This lid closes a worm gearbox, 102 × 124 mm in plan, that stands in the rain, and carries the upper bearing of its gear. The datum is the gear axis at the lid's underside, with the worm to the rear. A 28 mm gear journal with an O-ring rises 12.5 mm through it and pushes sideways with up to about 5 kN. The gear's shoulder, 33 mm across, turns 0.3 mm below the lid, which keeps the gear from lifting. The worm's axis is 44 mm back and 13.5 mm down, and its thread is 28 mm across and 28 mm long. The housing has M5 holes at 45 mm each side, 49 mm forward, and at 37 mm each side, 58.5 mm back, and 4 mm dowels 45.5 mm to each side. A switch bracket lies on top under the two front screws. A turning flag above has a skirt of 37 mm inside diameter that ends 11.5 mm up. Yearly quantity: 3,000.

Grey iron makes a cheap, stiff lid and a fair bearing for a greased, slow journal. It is sand cast, machined and powder coated.

The plate is 10.5 mm thick. The worm's thread rises 0.5 mm above the joint, so a pocket 5 mm deep gives it 4.5 mm of room. Elsewhere inside the rim the underside is recessed by only 2 mm, but for a boss 38 mm across round the bore, which holds the gear down: the 8.5 mm web must stay thick enough to feed the rim while the iron freezes.

The bearing bore is 12.5 mm long, because a lip 34 mm across stands 2 mm above the top. It reaches up inside the flag's skirt and keeps water on the lid out of the bearing.

The screws pass through 5.5 mm clearance holes and locate nothing, so the two dowels take the journal's side load. The rear screw heads are sunk in counterbores.

CAD program (FreeCAD, mm):

```python
"""Cover."""

import math
import FreeCAD as App
import Part
from FreeCAD import Vector

POINT = 140  # drill point; holes are lists of (diameter, depth) steps
LEAD_IN = 0.6  # at 30 degrees, where the journal's O-ring enters the bore
BOX_X = 51
BOX_FRONT = -58
BOX_STEP = 21
BOX_BACK = 66
BARREL_X = 46
STOP_WALL = 32  # the housing stays wide further back on the left
COVER_H = 10.5
COVER_EDGE = 2
COVER_RECESS, WORM_RECESS, WORM_RECESS_L, WORM_RECESS_W = 2, 5, 38, 20  # the cover's web feeds its rim as it freezes, and is thin only over the worm
LIP_R, LIP_H = 17, 2  # round the gear's bearing, under the flag's skirt: rain on the cover stays out
THRUST_R = 19
ROOM_X = 40
ROOM_BACK = 31
POCKET_X = 27
WALL = 6
FRONT_SCREWS, BACK_SCREWS = [(-45, -49), (45, -49)], [(-37, 58.5), (37, 58.5)]
COVER_CLEAR = 5.5
COUNTERBORE = (10, 5.5)
DOWELS, DOWEL_D, DOWEL_L = [(-45.5, 0), (45.5, 0)], 4, 12  # they carry the side load of the gear's upper bearing
DOWEL_HOLE = [(DOWEL_D, DOWEL_L / 2), (DOWEL_D - 0.2, DOWEL_L / 2 + 1)]
MODULE = 2
TEETH = 32
WORM_PITCH_D = 24
PITCH_R = MODULE * TEETH / 2
WORM_Y = PITCH_R + WORM_PITCH_D / 2
JOURNAL_D = 28


def slope(height, angle):
    return height * math.tan(math.radians(angle))


def outline(corners, z=0, grow=0):
    """A wire through (x, y, corner radius), counterclockwise, offset outwards by grow."""
    points = [Vector(x, y, z) for x, y, _ in corners]
    arcs = []
    for i, (_, _, r) in enumerate(corners):
        p = points[i]
        u = (p - points[i - 1]).normalize()
        v = (points[(i + 1) % len(points)] - p).normalize()
        side = 1 if u.cross(v).z > 0 else -1  # -1 at an inner corner
        out = (u - v).normalize()
        centre = p - out * (r / math.cos(u.getAngle(v) / 2))
        radius = r + side * grow
        arcs.append((
            centre + Vector(u.y, -u.x, 0) * (side * radius),
            centre + out * radius,
            centre + Vector(v.y, -v.x, 0) * (side * radius),
        ))
    edges = []
    for arc, following in zip(arcs, arcs[1:] + arcs[:1]):
        edges.append(Part.Arc(*arc).toShape())
        edges.append(Part.LineSegment(arc[2], following[0]).toShape())
    return Part.Wire(edges)


def drafted(corners, height, angle):
    """A block up from z = 0 that narrows by the draft angle."""
    top = outline(corners, height, -slope(height, angle))
    return Part.makeLoft([outline(corners), top], True, True)


def round_top(shape, height, radius):
    edges = [e for e in shape.Edges if e.BoundBox.ZMin > height - 0.01]
    return shape.makeFillet(radius, edges)


def hole(steps, point=POINT):
    """A stepped hole down from z = 0 that ends in the drill's point."""
    tops, (d, end) = [0] + [depth for _, depth in steps], steps[-1]
    wall = [p for (size, depth), top in zip(steps, tops) for p in ((size / 2, -top), (size / 2, -depth))]
    profile = [(0, 0), *wall, (0, -end - slope(d / 2, 90 - point / 2)), (0, 0)]
    face = Part.Face(Part.makePolygon([Vector(x, 0, z) for x, z in profile]))
    return face.revolve(Vector(0, 0, 0), Vector(0, 0, 1), 360)


def box_corners():
    return [(-BOX_X, BOX_FRONT, 4), (BOX_X, BOX_FRONT, 4), (BOX_X, BOX_STEP, 3), (BARREL_X, BOX_STEP + 2, 2), (BARREL_X, BOX_BACK, 3),
            (-BARREL_X, BOX_BACK, 3), (-BARREL_X, STOP_WALL + 2, 2), (-BOX_X, STOP_WALL, 3)]


def room_corners():
    side = [(ROOM_X, BOX_FRONT + WALL, 8), (ROOM_X, ROOM_BACK, 6), (POCKET_X, ROOM_BACK, 2), (POCKET_X, BOX_BACK - WALL + 0.5, 5)]
    return side + [(-x, y, r) for x, y, r in reversed(side)]


def worm_corners():
    x, y = WORM_RECESS_L / 2, WORM_RECESS_W / 2
    return [(-x, WORM_Y - y, 5), (x, WORM_Y - y, 5), (x, WORM_Y + y, 5), (-x, WORM_Y + y, 5)]


def cover_casting():
    """Parted just under its rounded top edge."""
    lip = Part.makeCone(LIP_R + 0.3, LIP_R, LIP_H, Vector(0, 0, COVER_H))
    body = round_top(drafted(box_corners(), COVER_H, -1), COVER_H, COVER_EDGE).fuse(lip)
    thrust = Part.makeCone(THRUST_R, THRUST_R + 0.5, COVER_RECESS)
    recess = round_top(drafted(room_corners(), COVER_RECESS, 3).cut(thrust), COVER_RECESS, 2)
    worm_recess = round_top(drafted(worm_corners(), WORM_RECESS, 3), WORM_RECESS, 2)
    return body.cut(recess).cut(worm_recess)


dowel_hole = hole(DOWEL_HOLE).rotated(Vector(0, 0, 0), Vector(1, 0, 0), 180)

lead_in_r = JOURNAL_D / 2 + LEAD_IN
cover = cover_casting()
cover = cover.cut(Part.makeCylinder(JOURNAL_D / 2, COVER_H + LIP_H + 1, Vector(0, 0, -0.5)))
cover = cover.cut(Part.makeCone(lead_in_r, 0, slope(lead_in_r, 60)))
for x, y in DOWELS:
    cover = cover.cut(dowel_hole.translated(Vector(x, y, 0)))
for x, y in FRONT_SCREWS + BACK_SCREWS:
    cover = cover.cut(Part.makeCylinder(COVER_CLEAR / 2, COVER_H + 1, Vector(x, y, -0.5)))
head_d, head_depth = COUNTERBORE
for x, y in BACK_SCREWS:  # sunk heads
    cover = cover.cut(Part.makeCylinder(head_d / 2, head_depth + 1, Vector(x, y, COVER_H - head_depth)))

result = cover
Part.show(result)
```
